- Keeps a gear's grease out of the gap round a robot joint's cable tube, and keeps a flexible bearing on its cam.
- Needed: 1,500 a year.
- Datum: front face of the cam's boss, z = 0; the gear lies on the positive side.
- Cam: boss Ø19.96, 0.8 high, with four holes for M1.6 screws on Ø16.9. The screws' heads are Ø3 × 1.6 and may clamp this part too.
- Bearing: front at z = 0.8, inner ring up to Ø21.8.
- Output cover, almost still: ring groove from Ø20.2 to Ø23.2, floor at z = −5.4. Its inner land ends at z = −3.0, its outer wall at −1.8.
- A Ø13 tube passes through the middle.
- Turns at up to 5,960 rpm, in grease, and must touch neither cover nor tube.

At 5,960 rpm a rubbing lip would cost torque and wear, so I use a rim that turns freely in the cover's groove. It is Ø22.6 outside and Ø20.8 inside, which leaves 0.3 mm at each side, and it ends 0.6 mm before the floor. Grease would have to pass down one side of the rim and up the other, while the rim throws it outward.

The rim stands on a 0.8 mm web that the cam's own screws clamp. Their heads sit inside the rim. On the back, a short skirt fits over the boss and centres the part; its Ø22.6 outside reaches over the bearing's inner ring and stops 0.1 mm short of it.

The part is turned from 7075, with the rim cut inside and out in one chucking so that both gaps stay even. The bore is 13.75 mm, clear of the tube.

The model, in build123d:

```python
"""Slinger. Throws the grease back to the gear, and keeps the flexible bearing on the cam."""

import math
from build123d import *

EDGE = 0.2  # broken edges and seams
LEAD_IN = 0.3  # chamfer at the front edge of the bore
CLEAR = {1.6: 1.8, 2: 2.2, 2.5: 2.7}  # ISO 273 clearance holes, medium for M1.6 and fine for the others
SEAM_GAP = 0.1  # keeps a second pair of faces from bearing
CAM_BOSS_D, CAM_BOSS_L = 20, 0.8  # centres the slinger
CAM_PCD = 16.9
CAM_ANGLES = [45 + 90 * k for k in range(4)]
SLINGER_D, SLINGER_BORE_D, SLINGER_T, SLINGER_RIM_L = 22.6, 20.8, 0.8, 4
SHAFT_BORE_D = 13.75


def polar(radius, angle, z=0):
    return (radius * math.cos(math.radians(angle)), radius * math.sin(math.radians(angle)), z)


def circle_of(pcd, angles, z=0):
    return [polar(pcd / 2, a, z) for a in angles]


def chamfered(outline):
    """The points (diameter, height) of a turned outline, with its chamfers cut."""
    points = []
    for k, (d, z, *size) in enumerate(outline):
        if not size:
            points.append((d, z))
            continue
        for next_d, next_z, *_ in (outline[k - 1], outline[(k + 1) % len(outline)]):
            share = size[0] / math.hypot((next_d - d) / 2, next_z - z)
            points.append((d + share * (next_d - d), z + share * (next_z - z)))
    return points


def half_section(outside, inside):
    """The sketch of a turned piece between its outer and inner outline."""
    with BuildSketch(Plane.XZ) as sketch:
        Polygon(*[(d / 2, z) for d, z in chamfered(outside + inside[::-1])], align=None)
    return sketch.sketch


def plain(d, low, high, edge=0):
    """A straight outline, with both ends chamfered if an edge is given."""
    return [(d, z, edge) if edge else (d, z) for z in (low, high)]


SLINGER_OUTSIDE = plain(SLINGER_D, -SLINGER_T - SLINGER_RIM_L, CAM_BOSS_L - SEAM_GAP, EDGE)
SLINGER_INSIDE = [(SLINGER_BORE_D, -SLINGER_T - SLINGER_RIM_L, EDGE), (SLINGER_BORE_D, -SLINGER_T), (SHAFT_BORE_D, -SLINGER_T, LEAD_IN), (SHAFT_BORE_D, 0),
                  (CAM_BOSS_D, 0), (CAM_BOSS_D, CAM_BOSS_L - SEAM_GAP, EDGE)]

with BuildPart() as slinger:
    revolve(half_section(SLINGER_OUTSIDE, SLINGER_INSIDE), Axis.Z)
    with Locations(*circle_of(CAM_PCD, CAM_ANGLES)):
        Hole(CLEAR[1.6] / 2)

result = slinger.part
```
